People who move patch cords open this door many times over the years, while the splice room beside it stays locked. In a wall box with x from the left end, y up from mid-height and z out from the wall, it covers x 297.8 to 450 and y -90 to 90 and swings sideways by 90° or more on two 3 mm pins at x 446.5, z 148.5, pushed in from top and bottom through fixed knuckles that fill y 66 to 90 and -66 to -90, each pin reaching in to 45 mm from mid-height. A 4 mm foam gasket on the door meets lips at z 145.6, which run at x 299.8 to 300.8 and 440 to 443 and at y -86 to -83 and 87 to 88; one lock at x 314, y 0 takes a 9 mm triangular key, has a 10 mm shank and a 10 mm wide cam with a 14 mm hub, turns 90° at up to 1 N m and hooks under a keeper at z 137.8 whose edge is x 303. Cords need the space below z 128; the door must be V-0 and splash-tight, 20,000 a year.

I mould the door in PC-ABS V0. Its hinge is one long knuckle, 131.6 mm, between the two fixed ones. Only its ends are bored, about 13 mm each, and the middle is cored out from below so it doesn't sink. Two short pin slides form the bores.

Each pin's point ends in an open pocket, where a tool can lever it back out. The door can then be replaced.

There is a single lock, near the free edge, so the corners need help. A beam 16 mm deep runs along that edge and joins two more along top and bottom; they stop at z = 133, above the cords. The gasket seat at z = 148.3 squeezes the foam from 4 to 2.7 mm.

The lock's well is 17.5 mm wide with an O-ring seat in its floor and end stops for the cam below. A sunk field on the face carries a moulded warning triangle.

CAD program (FreeCAD, mm):

```python
"""Door."""

import FreeCAD as App
import Part
from FreeCAD import Vector
from math import cos, radians, sin, sqrt, tan

LENGTH, WIDTH, HEIGHT = 450, 180, 152
FRONT, REAR = -WIDTH / 2, WIDTH / 2
CORNER = 3
WALL = 3
DRAFT, SHUT_DRAFT = 1, 3  # outer sides and the lock's well; the knuckle's coring and pockets
DEEP_DRAFT = 0.5  # ribs and beams
RIM = 144
PORT_WALL_OUT = -86
DOOR_START = 297.8
SKIRT_EDGE, SKIRT_LEAD = 0.9, 10  # the skirts' inner faces slope, and lead the lids over the lips
SKIRT, AXIS_INSET, KNUCKLE = 1.5, 3.5, 4.2  # the knuckles stand 0.7 proud, not flush, to bear a push at the stop
UNDER, HINGE_Z = HEIGHT - WALL, HEIGHT - AXIS_INSET
SKIRT_FOOT, NOTCH, NECK = HINGE_Z - AXIS_INSET, HINGE_Z - RIM, 5
DOOR_HINGE = LENGTH - AXIS_INSET
KNUCKLE_GAP = 0.4
PIN_BORE = 3.2
DOOR_KNUCKLE, DOOR_POCKET, DOOR_TICK = 66, (42.5, 53), 40
GASKET_WIDTH = 4
GASKET_SEAT = 148.3
LID_RIB, LID_RIB_DEPTH, LID_BEAM_DEPTH = 1.8, 6, 16  # the beams keep the gasket pressed away from the lock
DOOR_BEAMS = (-80.5, 83.5)
DOOR_SEAL = (DOOR_START + SKIRT, DOOR_HINGE - NOTCH, PORT_WALL_OUT - 0.5, REAR - SKIRT)
DOOR_GATE = (397, 0)
SPRUE = 3.5
WARNING = (306, 338, -83, -55)
DOOR_LOCK = (314, 0)
WELL, WELL_WALL, WELL_DEPTH, WELL_FLOOR = 17.5, 1.5, 10, 4
SEAT = HEIGHT - WELL_DEPTH
SHANK = 10
SQUARE_LENGTH = 4
RING_CORD = 1.5
RING_SEAT, RING_DEPTH = SHANK + 1.6 * RING_CORD, 2.5  # the O-ring is squeezed by a fifth
LEAD, LEAD_ANGLE, LEAD_ROUND = 1, 20, 0.3  # the seat's lead-in, ISO 3601-2: length, angle and edge radius
LEAD_RISE = LEAD * tan(radians(LEAD_ANGLE))
CAM_WIDTH = 10
CAM_BOSS = 14


def block(x0, x1, y0, y1, z, depth, draft=0, grow=0):
    """A block on level z, by its edges."""
    a, b = (x1 - x0) / 2 + grow, (y1 - y0) / 2 + grow
    height = abs(depth)
    inset = height * tan(radians(draft))
    # A wedge narrows along its own y axis, which is then turned up or down
    wedge = Part.makeWedge(-a, 0, -b, -b + inset, -a + inset, a, height, b, b - inset, a - inset)
    wedge.rotate(Vector(0, 0, 0), Vector(1, 0, 0), 90 if depth > 0 else -90)
    wedge.translate(Vector((x0 + x1) / 2, (y0 + y1) / 2, z))
    return wedge


def round_block(x0, x1, y0, y1, z, depth, draft, r, grow=0):
    """A block that narrows upwards from level z, with conical corners."""
    x0, x1, y0, y1, r = x0 - grow, x1 + grow, y0 - grow, y1 + grow, r + grow
    inset, top = depth * tan(radians(draft)), z + depth
    left, right, front, rear = x0 + r, x1 - r, y0 + r, y1 - r
    along = Part.makePolygon([
        Vector(left, y0, z),
        Vector(left, y1, z),
        Vector(left, y1 - inset, top),
        Vector(left, y0 + inset, top),
        Vector(left, y0, z),
    ])
    across = Part.makePolygon([
        Vector(x0, front, z),
        Vector(x1, front, z),
        Vector(x1 - inset, front, top),
        Vector(x0 + inset, front, top),
        Vector(x0, front, z),
    ])
    body = Part.Face(along).extrude(Vector(right - left, 0, 0))
    parts = [Part.Face(across).extrude(Vector(0, rear - front, 0))]
    for x, y, turn in ((right, rear, 0), (left, rear, 90), (left, front, 180), (right, front, 270)):
        corner = Part.makeCone(r, r - inset, depth, Vector(x, y, z), Vector(0, 0, 1), 90)
        corner.rotate(Vector(x, y, z), Vector(0, 0, 1), turn)
        parts.append(corner)
    return body.multiFuse(parts).removeSplitter()


def lid_ribs(part, along, across, depth):
    """Ribs under a lid: (y, from x, to x) and (x, from y, to y)."""
    half = LID_RIB / 2
    for y, x0, x1 in along:
        part = part.fuse(block(x0, x1, y - half, y + half, UNDER, -depth, DEEP_DRAFT))
    for x, y0, y1 in across:
        part = part.fuse(block(x - half, x + half, y0, y1, UNDER, -depth, DEEP_DRAFT))
    return part.removeSplitter()


def ring_seat(x, y):
    """The room for an O-ring, sunk into the well's floor from above, with a lead-in whose edges are rounded."""
    r, rim = RING_SEAT / 2, RING_SEAT / 2 + 1
    room = Part.makeCylinder(r, RING_DEPTH - LEAD, Vector(x, y, SEAT - RING_DEPTH))
    room = room.fuse(Part.makeCone(r, r + LEAD_RISE, LEAD, Vector(x, y, SEAT - LEAD)))
    room = room.fuse(Part.makeCylinder(rim, 1, Vector(x, y, SEAT)))
    corners = [
        e
        for e in room.Edges
        if e.isClosed() and SEAT - LEAD - 0.1 < e.CenterOfMass.z < SEAT + 0.1 and e.Curve.Radius < rim - 0.1
    ]
    return room.makeFillet(LEAD_ROUND, corners)


edge, reach = DOOR_HINGE - NOTCH, DOOR_KNUCKLE - KNUCKLE_GAP / 2
door = round_block(DOOR_START, LENGTH + 10, FRONT, REAR, SKIRT_FOOT, HEIGHT - SKIRT_FOOT, DRAFT, CORNER)
door = door.makeFillet(1, [e for e in door.Edges if e.BoundBox.ZMin > HEIGHT - 0.1])
door = door.cut(
    round_block(
        DOOR_START, LENGTH + 10, FRONT, REAR, SKIRT_FOOT, GASKET_SEAT - SKIRT_FOOT, SKIRT_LEAD, CORNER, grow=-SKIRT_EDGE
    )
)
door = door.cut(block(edge, LENGTH + 20, FRONT - 10, REAR + 10, SKIRT_FOOT - 10, 30))

# One long knuckle, bored at both ends and cored from below between them
neck_x = DOOR_HINGE - sqrt(KNUCKLE**2 - (NECK - AXIS_INSET) ** 2)
top_x = DOOR_HINGE - sqrt(KNUCKLE**2 - AXIS_INSET**2)
neck, top = Vector(neck_x, -reach, HEIGHT - NECK), Vector(top_x, -reach, HEIGHT)
lines = Part.makePolygon([top, Vector(edge, -reach, HEIGHT), Vector(edge, -reach, HEIGHT - NECK), neck])
arc = Part.Arc(neck, Vector(DOOR_HINGE + KNUCKLE, -reach, HINGE_Z), top).toShape()
knuckle = Part.Face(Part.Wire(lines.Edges + [arc])).extrude(Vector(0, 2 * reach, 0))
door = door.fuse(knuckle).removeSplitter()
near, far = DOOR_POCKET
door = door.cut(block(DOOR_HINGE - 2, DOOR_HINGE + 2, -near - 1, near + 1, RIM, UNDER + 0.5 - RIM, SHUT_DRAFT))
for way in (-1, 1):  # each pin's point stands in a pocket, from which it is levered out
    y0, y1 = sorted((way * near, way * far))
    door = door.cut(block(DOOR_HINGE - 2.2, DOOR_HINGE + 2.2, y0, y1, RIM, HINGE_Z + 2 - RIM, SHUT_DRAFT))
    door = door.cut(
        Part.makeCylinder(PIN_BORE / 2, reach - far + 1, Vector(DOOR_HINGE, way * reach, HINGE_Z), Vector(0, -way, 0))
    )
for y in (-DOOR_TICK, DOOR_TICK):
    door = door.cut(block(DOOR_HINGE - 2, LENGTH + 1, y - 1, y + 1, HEIGHT - 1, 2))

# Gasket seat, ribs and beams
# The fence inside the gasket; within it the plate is thinner
door = door.fuse(block(*DOOR_SEAL, GASKET_SEAT, -2, grow=-GASKET_WIDTH))
door = door.cut(block(*DOOR_SEAL, UNDER, -WALL, grow=-GASKET_WIDTH - SKIRT))
door = lid_ribs(
    door, [(y, 304, 437) for y in (*DOOR_BEAMS, -40, 40)], [(x, *DOOR_BEAMS) for x in (324, 397)], LID_RIB_DEPTH
)
door = lid_ribs(door, [(y, 322, 430) for y in DOOR_BEAMS], [(324, *DOOR_BEAMS)], LID_BEAM_DEPTH)

# The lock's well has a seat for its O-ring, and a ring with a gap whose ends stop the cam
x, y = DOOR_LOCK
outer = WELL + 2 * WELL_WALL
bottom = SEAT - WELL_FLOOR
slope = tan(radians(DRAFT))
door = door.fuse(
    Part.makeCone(outer / 2 - (UNDER - bottom) * slope, outer / 2, UNDER - bottom, Vector(x, y, bottom))
)
door = door.cut(Part.makeCone(WELL / 2 - WELL_DEPTH * slope, WELL / 2, WELL_DEPTH, Vector(x, y, SEAT)))
door = door.cut(ring_seat(x, y))
door = door.cut(Part.makeCylinder((SHANK + 0.3) / 2, WELL_FLOOR, Vector(x, y, bottom)))
down = Vector(0, 0, -1)
stop = Part.makeCylinder(outer / 2 - 0.4, SQUARE_LENGTH, Vector(x, y, bottom), down)
stop = stop.cut(Part.makeCylinder(CAM_BOSS / 2 + 0.5, SQUARE_LENGTH, Vector(x, y, bottom), down))
stop = stop.cut(block(x - outer, x + CAM_WIDTH / 2, y - CAM_WIDTH / 2, y + outer, bottom, -SQUARE_LENGTH))
door = door.fuse(stop).removeSplitter()
mouth = App.BoundBox(
    x - outer / 2, y - outer / 2, HEIGHT - 0.1, x + outer / 2, y + outer / 2, HEIGHT + 0.1
)
door = door.makeFillet(0.8, [e for e in door.Edges if mouth.isInside(e.BoundBox)])
door = door.fuse(Part.makeCylinder(SPRUE / 2, KNUCKLE - AXIS_INSET, Vector(*DOOR_GATE, HEIGHT)))

# Sunk field with the moulded warning triangle
x0, x1, y0, y1 = WARNING
sign = Vector((x0 + x1) / 2, y0 + 10, HEIGHT)
outside, inside = [
    Part.Face(
        Part.makePolygon([sign + Vector(r * cos(radians(a)), r * sin(radians(a)), 0) for a in (90, 210, 330, 90)])
    ).extrude(Vector(0, 0, -0.4))
    for r in (14.5, 11.5)
]
triangle = outside.cut(inside)
dot = Part.makeCylinder(2.5, 0.4, sign, down)
field = block(*WARNING, HEIGHT, -0.4)
field = field.makeFillet(2, [e for e in field.Edges if e.BoundBox.ZLength > 0.1])
door = door.cut(field.cut(triangle).cut(dot))

result = door.removeSplitter()
Part.show(result)
```
